A servo's plain shaft sits in a split bush inside a slotted steel socket, and a ring has to squeeze all three together for 3.8 N m of peak torque at 2,000 rpm. Taking the ring's bearing-side end as z = 0, the socket is 19.48 mm outside and ends at z = 8.5; the 17 mm bush ends at z = 10. Socket and bush each have a 2.5 mm radial hole at z = 5. The ring turns in a 48 mm bore, and the motor's pilot recess begins at z = 12. Under the ring a fixed collar, open to 38 mm at its mouth, fills the bore up to z = -0.5. A key comes in from the side at z = 5, 14 mm off the axis. While slack, the ring must stay in line with the key and not come away with the motor. Plan for 800 a year.

One screw reached from the side means a ring with a single slit. It is turned from 42CrMo4 bar bought hardened and tempered, then milled, slit and nickel plated.

At 39 mm outside it keeps 4.5 mm from the bore round it. The 1 mm slit runs through one side and across the bore, and leaves a 4 mm hinge opposite. An M4 screw of class 12.9 crosses it 14 mm off the axis. Tightened to 4.5 N m it pulls with 4.5 / (0.2 x 0.004) = 5.6 kN. The grip is estimated at 15 N m, to be tested.

A lip of 17.2 mm bore rests on the socket's end and sets the height, which keeps the ring 0.5 mm above the fixed collar. A 2 mm pin, tight in the ring and loose in socket and bush, keeps the slack ring in place. A flat takes out part of the screw side's unbalance.

The part in build123d (millimetres):

```python
"""Clamp."""

from build123d import *

EDGE = 0.3  # broken edges
CLEARANCE = {3: 3.4, 4: 4.5, 5: 5.5}
COUNTERBORE = {3: 6, 4: 7.4, 5: 9.2}
CLAMP_D, CLAMP_H, CLAMP_Z = 39, 10, 64
CLAMP_FLAT, CLAMP_FLAT_ANGLE = 18, 32  # takes out part of the screw side's unbalance
CLAMP_LIP, CLAMP_LIP_D = 1.5, 17.2  # the lip rests on the socket's end
SLIT_W, SLIT_END, SAW_D = 1, 15.5, 100  # the slit ends in the saw's arc where wire would cut it straight
CLAMP_M = 4
CLAMP_SCREW_AT = 14
CLAMP_SCREW_SEAT = 4
KEEPER_D = 2
KEEPER_ANGLE = -45
KEEPER_Z = CLAMP_Z + CLAMP_H / 2
SOCKET_D = 19.5
DOWN = (Align.CENTER, Align.CENTER, Align.MAX)
UP = (Align.CENTER, Align.CENTER, Align.MIN)


def radial(angle, radius, z):
    """A place on a round wall, looking outward."""
    return Rot(0, 0, angle) * Pos(radius, 0, z) * Rot(0, 90, 0)


def hole(diameter, depth, mouth=0):
    Cylinder(diameter / 2, depth, align=DOWN, mode=Mode.SUBTRACT)
    if mouth:
        Cone(diameter / 2, diameter / 2 + mouth, mouth, align=DOWN, mode=Mode.SUBTRACT)


def rims(part, z, *diameters):
    """The round edges of these diameters at height z."""
    return [e for e in part.edges().filter_by(GeomType.CIRCLE).filter_by_position(Axis.Z, z, z) if any(abs(2 * e.radius - d) < 1e-3 for d in diameters)]


def section(points):
    """A section in the XZ plane through (radius, z) points."""
    with BuildSketch(Plane.XZ) as half:
        Polygon(*points, align=None)
    return half.sketch


CLAMP_SCREW = Pos(-CLAMP_SCREW_AT, CLAMP_SCREW_SEAT, CLAMP_H / 2) * Rot(-90, 0, 0)

with BuildPart() as clamp:
    revolve(section([(SOCKET_D / 2, 0), (CLAMP_D / 2, 0), (CLAMP_D / 2, CLAMP_H), (CLAMP_LIP_D / 2, CLAMP_H),
                     (CLAMP_LIP_D / 2, CLAMP_H - CLAMP_LIP), (SOCKET_D / 2, CLAMP_H - CLAMP_LIP)]), Axis.Z)
    chamfer(rims(clamp, 0, SOCKET_D, CLAMP_D) + rims(clamp, CLAMP_H, CLAMP_D), EDGE)
    with Locations(radial(CLAMP_FLAT_ANGLE, CLAMP_FLAT, CLAMP_H / 2)):
        Box(CLAMP_D, CLAMP_D, CLAMP_D, align=UP, mode=Mode.SUBTRACT)

    # screw across the slit
    with Locations(CLAMP_SCREW):
        Cylinder(COUNTERBORE[CLAMP_M] / 2, CLAMP_D / 2, align=UP, mode=Mode.SUBTRACT)
        hole(CLEARANCE[CLAMP_M], CLAMP_SCREW_SEAT)
        hole(CLAMP_M, CLAMP_D)
    with Locations(radial(KEEPER_ANGLE, CLAMP_D / 2, KEEPER_Z - CLAMP_Z)):
        hole(KEEPER_D, CLAMP_D / 2)

    # one saw cut opens one side and leaves a hinge on the other
    with BuildSketch(Plane.XZ):
        with Locations((SLIT_END - SAW_D / 2, CLAMP_H / 2)):
            Circle(SAW_D / 2)
    extrude(amount=SLIT_W / 2, both=True, mode=Mode.SUBTRACT)

result = clamp.part
```
